This is the tray of a rack console's drawer, 2,000 a year. Datum: centre line x, ears' front y, ears' underside z (mm).

- Slides: faces x ±204.3, M4 at y 102, 288, 438, 458, z 21.8. Rails: x ±217.
- Keyboard deck stands on z 2.5, from y -15 to 384.5; 3 mm screws from below at (±180, 8), (0, 8), (-120, 104), (70, 104), (±180, 262), (0, 360).
- Hinge brackets: M4 with small countersunk heads, 6.7 mm across, from below at (±181, 396), (±181, 460); 4.5 N m each.
- Hinge covers: M3 from below, (±134, 398).
- Hood: M3 from above (±195.8, 483), seat z 41.6; from below (±100, 486.5).
- Video board: M3 standoffs, pressed into 4.2 mm holes, (±66, 434), (±66, 474).
- Cable arm: M4 pivot on a standoff, pressed into a 7.1 mm hole, (-172, 519).
- Lid between the walls: 403.6 wide over screw heads.

Two earth leads end near (-120, 470). Hands press with 50 N. Nothing may hang below z 0.5.

The lid and the slides leave 2.5 mm a side for wall and clearance. A 1.5 mm wall keeps 1 mm free beside the lid's screw heads, and the same DC01 sheet makes the floor, from z 1 to 2.5.

Nothing may hang below, so every screw from underneath is countersunk. The sinks are 1.1 mm deep and leave 0.4 mm of straight hole. The M4 screws need their 6.7 mm heads: a standard 8.4 mm head would stand 0.85 mm proud, down to z 0.15.

The floor bends up into side walls that bolt to the slides and stiffen it under the hands. Along the lid, the wall's top edge turns outward to x 213.5 and covers the slide. At the rear it turns inward instead, as lips with tapped collars for the hood.

A tongue 40 mm wide runs back to y 529 for the cable arm's pivot. Two 4 mm holes take studs for the earth leads.

Turret punching makes the holes, sinks and collars. The tray is then bent and powder-coated, with studs, threads and countersinks masked.

The part in CadQuery (millimetres):

```python
"""Pan. Nothing stands proud of its underside; the coat is masked at studs, threads and countersinks."""

import cadquery as cq

RACK_H = 43.6
MID, BOTTOM, TOP = RACK_H / 2, 1, 42.6
SHEET, M3_CLEAR, M4_CLEAR, COLLAR = 1, 3.4, 4.5, 1.1
M3_SEAT = 4.2
M4_SEAT = 7.1
STUD_D = 4
BEND_R = 1
SUNK_HEAD = {3: 5.6, 4: 6.7}
RAIL_X = 217
SLIDE_T = 12.7
COVER_X = 213.5
LIP_X = 191
SEAM = 495
PAN_STUDS = [(-135, 470), (-100, 470)]
LINK_X = -172
LINK_Y = (543, 519)
PAN_T = 1.5
PAN_X = RAIL_X - SLIDE_T
PAN_Y = (23, SEAM - 1)
PAN_NOSE = -10
HOOD_Y = 426
FLOOR = BOTTOM + PAN_T
DRAWER_SCREW_Y, HINGE_SCREW_Y = (102, 288), (438, 458)
HOOD_SCREWS = [(s * 195.8, SEAM - 12) for s in (-1, 1)]
HOOD_SILL_SCREWS = [(s * 100, SEAM - 8.5) for s in (-1, 1)]
VIDEO_Y = 454
VIDEO_SIZE = (140, 48)
VIDEO_SCREWS = [(i * (VIDEO_SIZE[0] / 2 - 4), VIDEO_Y + j * (VIDEO_SIZE[1] / 2 - 4)) for i in (-1, 1) for j in (-1, 1)]
DECK_SCREWS = [(-180, 8), (0, 8), (180, 8), (-120, 104), (70, 104), (-180, 262), (180, 262), (0, 360)]
AXIS = (398, 24.5)
HINGE_Y = (389, 468)
HINGE_FLOOR_SCREWS = [(181, 396), (181, 460)]
CAP_SCREW_X = 134
SIDES = (-1, 1)


def slab(xs, ys, zs):
    return cq.Workplane("XY", origin=(xs[0], ys[0], zs[0])).box(
        xs[1] - xs[0], ys[1] - ys[0], zs[1] - zs[0], centered=False
    )


def about(middle, size):
    return middle - size / 2, middle + size / 2


def underside(body, points):
    """Places in the underside, facing down."""
    plane = cq.Workplane("YX", origin=(0, 0, BOTTOM))
    return body.copyWorkplane(plane).pushPoints([(y, x) for x, y in points])


def countersinks(body, points, d, hole):
    """In the underside, for screws of that size."""
    return underside(body, points).cskHole(hole, SUNK_HEAD[d], 90)


def fold(outside, inside, span):
    """Sheet between two square-cornered paths in XZ, bent at its corner, from one end of span to the other along y."""
    strip = (
        cq.Workplane("XZ", origin=(0, span[1], 0))
        .polyline([*outside, *inside[::-1]])
        .close()
        .extrude(span[1] - span[0])
    )
    for (x, z), radius in ((outside[1], BEND_R + PAN_T), (inside[1], BEND_R)):
        corner = cq.selectors.NearestToPointSelector((x, sum(span) / 2, z))
        strip = strip.edges("|Y").edges(corner).fillet(radius)
    return strip


def both(points):
    return [(s * x, y) for x, y in points for s in SIDES]


CAP_SCREWS = both([(CAP_SCREW_X, AXIS[0])])
PAN_SINKS = [(DECK_SCREWS + HOOD_SILL_SCREWS + CAP_SCREWS, 3, M3_CLEAR), (both(HINGE_FLOOR_SCREWS), 4, M4_CLEAR)]

x, roof, relief, lip = PAN_X, TOP - SHEET, TOP - 5, HINGE_Y[1] + 4
inner = x - PAN_T

floor_and_wall = fold(
    [(0, BOTTOM), (x, BOTTOM), (x, relief)],
    [(0, FLOOR), (inner, FLOOR), (inner, relief)],
    PAN_Y,
)
flange = fold(
    [(COVER_X, TOP), (inner, TOP), (inner, MID)],
    [(COVER_X, TOP - PAN_T), (x, TOP - PAN_T), (x, MID)],
    (PAN_Y[0], HOOD_Y - 1),
)
hood_lip = fold(
    [(x, MID), (x, roof), (LIP_X, roof)],
    [(inner, MID), (inner, roof - PAN_T), (LIP_X, roof - PAN_T)],
    (lip, PAN_Y[1] - 3),
)
slide_holes = (
    cq.Workplane("YZ")
    .pushPoints([(y, MID) for y in (*DRAWER_SCREW_Y, *HINGE_SCREW_Y)])
    .circle(M4_CLEAR / 2)
    .extrude(COVER_X)
)

pan = (
    floor_and_wall
    .union(flange)
    .union(slab((inner, x), (HOOD_Y + 1, lip - 2), (MID, roof)))
    .union(hood_lip)
    .union(slab((0, x - 8), (PAN_NOSE, PAN_Y[0]), (BOTTOM, FLOOR)))
    .cut(slide_holes)
    .mirror("YZ", union=True)
    .union(slab(about(LINK_X, 40), (PAN_Y[1], LINK_Y[1] + 10), (BOTTOM, FLOOR)))
)

pan = underside(pan, [(LINK_X, LINK_Y[1])]).hole(M4_SEAT)
pan = underside(pan, VIDEO_SCREWS).hole(M3_SEAT)
pan = underside(pan, PAN_STUDS).hole(STUD_D)
for sinks in PAN_SINKS:
    pan = countersinks(pan, *sinks)

# Drawn collars, tapped M3.
pan_taps = cq.Workplane("XY", origin=(0, 0, roof - PAN_T)).pushPoints(HOOD_SCREWS)
collars = pan_taps.circle((3 + PAN_T) / 2).extrude(-COLLAR, combine=False)
taps = pan_taps.circle(3 / 2).extrude(2, combine=False, both=True)
pan = pan.union(collars).cut(taps)

result = pan
```
